The last catch in a breaker's trip chain is a small pawl that blocks a latch until a trip bar presses it. From its 4 mm pivot pin (x to load, z up), the latch's head has an upright face at x = -7 that ends at z = 0.4 and pushes toward the pivot with up to 45 N across 1.52 mm of thickness; the bar's toe comes down over x = 11.2 to 13.2 from z = 0.1 and can travel 2.8 mm. A light return spring, 3.2 mm inside, lies along z = -7.7 from x = -3 and needs a seat near x = 6, and a 1.3 mm hexagon key must pass at z = -3.8 beyond x = 9; 100,000 pawls a year must each last 10,000 operations.

Pressing lightly on the toe must release 45 N, so the latch's push should not turn the pawl. The tip's end face therefore starts at z = -0.4. It overlaps the latch by 0.8 mm, centred on the pivot's height, and the push runs straight into the pivot pin.

To let go, the tip rises 0.8 mm at 7 mm radius. The toe, at 12.2 mm, then moves 1.4 mm, plus a 0.3 mm gap: 1.7 of the 2.8 mm available.

The overlap carries 45 / (0.8 x 1.52) = 37 MPa, but the edge slides at every trip and must stay sharp. The pawl is blanked from 1.52 mm 16MnCr5, case hardened and plated.

A leg hangs down at x = 6 to 8.6, with a 2.3 mm nib that enters the spring. The tail's underside stays at z = -2.8, which leaves the key its path between leg and screw.

CAD program (FreeCAD, mm):

```python
"""Pawl, drawn where it sits in the breaker: its pivot pin is at x = 11, z = 66.2, not at the origin.

Its tail and leg leave room for a key in the centre pole's calibration screw.
"""

import math

import FreeCAD as App
import Part
from FreeCAD import Vector


def V(x, z):
    """A point of the side view, (x, z)."""
    return Vector(x, 0, z)


SHEET = 1.52
PAWL = V(11, 66.2)
SEAR_X = 4
SEAR_BITE = 0.8
PAWL_SEAT = V(17, 58.5)
NIB_W = 2.3
NIB_L = 1.8
PIN_D = 4
PLAY = 0.1
TOE_X = (22.2, 24.2)
TOE_Z = 66.3


def turned(point, angle):
    return App.Rotation(Vector(0, 1, 0), angle).multVec(point)


def outline(*corners):
    """A face from corners: (point, radius), with radius 0 for a sharp corner."""
    bends = []
    for i, (point, radius) in enumerate(corners):
        if not radius:
            bends.append((point,))
            continue
        back = (corners[i - 1][0] - point).normalize()
        ahead = (corners[(i + 1) % len(corners)][0] - point).normalize()
        half = back.getAngle(ahead) / 2
        reach = radius / math.tan(half)
        middle = point + (back + ahead).normalize() * (radius / math.sin(half) - radius)
        bends.append((point + back * reach, middle, point + ahead * reach))
    edges = []
    for i, bend in enumerate(bends):
        edges.append(Part.LineSegment(bends[i - 1][-1], bend[0]).toShape())
        if len(bend) == 3:
            edges.append(Part.Arc(*bend).toShape())
    return Part.Face(Part.Wire(edges))


def slab(face, thickness):
    return face.translated(Vector(0, -thickness / 2, 0)).extrude(Vector(0, thickness, 0))


def disc(d, centre, thickness):
    return Part.makeCylinder(d / 2, thickness, centre - Vector(0, thickness / 2, 0), Vector(0, 1, 0))


def nib(seat, way):
    x0, x1 = seat.x - way, seat.x + way * NIB_L
    z0, z1 = seat.z - NIB_W / 2, seat.z + NIB_W / 2
    return outline((V(x0, z0), 0.7), (V(x1, z0), 0.7), (V(x1, z1), 0.7), (V(x0, z1), 0.7))


tip, arm, low, high = V(SEAR_X, PAWL.z - SEAR_BITE / 2), PAWL_SEAT.x, TOE_Z - 2.9, TOE_Z - 0.3
pawl = slab(outline(
    (tip, 0.1),
    (tip + turned(V(5, 0), -14), 0),
    (V(PAWL.x, low), 0),
    (V(arm, low), 0.7),
    (V(arm, 56), 0.5),
    (V(arm + 2.6, 56), 1),
    (V(arm + 2.6, low), 0.8),
    (V(TOE_X[1], low), 0.8),
    (V(TOE_X[1], high), 0.5),
    (V(arm, high), 2),
    (PAWL + V(1, 2.8), 0),
    (tip + V(0, 2.8), 0.8),
), SHEET)
pawl = pawl.multiFuse([disc(7.2, PAWL, SHEET), slab(nib(PAWL_SEAT, -1), SHEET)])
pawl = pawl.cut(disc(PIN_D + PLAY, PAWL, 2 * SHEET)).removeSplitter()

result = pawl
Part.show(result)
```
